In a robot's wrist, this hollow stub carries the swinging head on one side and houses the bearings of a bevel pinion that runs through it. The head's flat side is the datum, with a 56 mm bore round the axis. Outside, a ball bearing of 60 × 78 × 10 mm lies from 12 to 22 mm off that face; the forearm's 78 mm bore surrounds the stub from 2 to 22 mm. Inside, the pinion's 12 mm shaft needs two bearings of 12 × 28 × 8 mm, the inner one starting 5 mm inside the head and the outer one ending at 22 mm. A pulley's hub begins at 41 mm. The wrist loads the large bearing with about 400 N, and three times that in a hard stop. Build 120 a year.

Everything here is round and must share one axis, so it is turned, in two chuckings, from 42CrMo4 bar and blackened.

A spigot 5 mm long centres it in the head's bore. The flange is 76 mm across, 1 mm clear of the forearm's bore all round, and 6 mm thick, with six M3 screws on a 68 mm circle.

The large bearing sits on a 60 mm neck, 0.01 mm tight, against a 62 mm shoulder. A circlip in a 57 mm groove holds its other face. The neck runs on to 29 mm to give the groove a strong outer wall.

Inside, a 28 mm seat enters from each end. The 25 mm bore left between them is 11 mm long and sets the pinion's bearings apart. The load of 1.2 kN is slight for this section.

The part in CadQuery (millimetres):

```python
"""Trunnion."""

import cadquery as cq

CLEAR = {3: 3.4, 4: 4.5, 5: 5.5, 6: 6.6, 8: 9, 10: 11, 12: 13.5, 16: 17.5}  # clearance holes
PLAY, SMALL_TIGHT, SLIDING = 0.04, 0.01, 0.02  # a spigot is this much under its seat; a bearing's inner ring is tight by the second, and its outer ring slides by the last
BEARING_6001 = (12, 28, 8)
BEARING_TRUNNION = (60, 78, 10)
TRUNNION_PILOT, TRUNNION_FLANGE, TRUNNION_PCD, TRUNNION_L = 56, 76, 68, 22
CIRCLIP_GROOVE = (57, 2.15)
TRUNNION_END = 29

TRUNNION_SEAT, TRUNNION_BORE, TRUNNION_NECK = TRUNNION_L - BEARING_TRUNNION[2], (BEARING_6001[1 - 1] + SLIDING) / 2 if False else (BEARING_6001[1] + SLIDING) / 2, (BEARING_TRUNNION[0] + SMALL_TIGHT) / 2
d, w = CIRCLIP_GROOVE
TRUNNION_PROFILE = [
    (TRUNNION_BORE, -5),
    (TRUNNION_PILOT / 2 - 0.5, -5),
    (TRUNNION_PILOT / 2 - PLAY / 2, -4.5),
    (TRUNNION_PILOT / 2 - PLAY / 2, 0),
    (TRUNNION_FLANGE / 2, 0),
    (TRUNNION_FLANGE / 2, 6),
    (31, 6),
    (31, TRUNNION_SEAT),
    (TRUNNION_NECK, TRUNNION_SEAT),
    (TRUNNION_NECK, TRUNNION_L),
    (d / 2, TRUNNION_L),
    (d / 2, TRUNNION_L + w),
    (TRUNNION_NECK, TRUNNION_L + w),
    (TRUNNION_NECK, TRUNNION_END - 0.5),
    (29.5, TRUNNION_END),
    (TRUNNION_BORE, TRUNNION_END),
    (TRUNNION_BORE, TRUNNION_L - 8),
    (12.5, TRUNNION_L - 8),
    (12.5, 3),
    (TRUNNION_BORE, 3),
]

trunnion = cq.Workplane("XZ").polyline(TRUNNION_PROFILE).close().revolve(360, (0, 0, 0), (0, 1, 0))
holes = cq.Workplane("XY").polarArray(TRUNNION_PCD / 2, 30, 360, 6).circle(CLEAR[3] / 2).extrude(6)

result = trunnion.cut(holes)
```
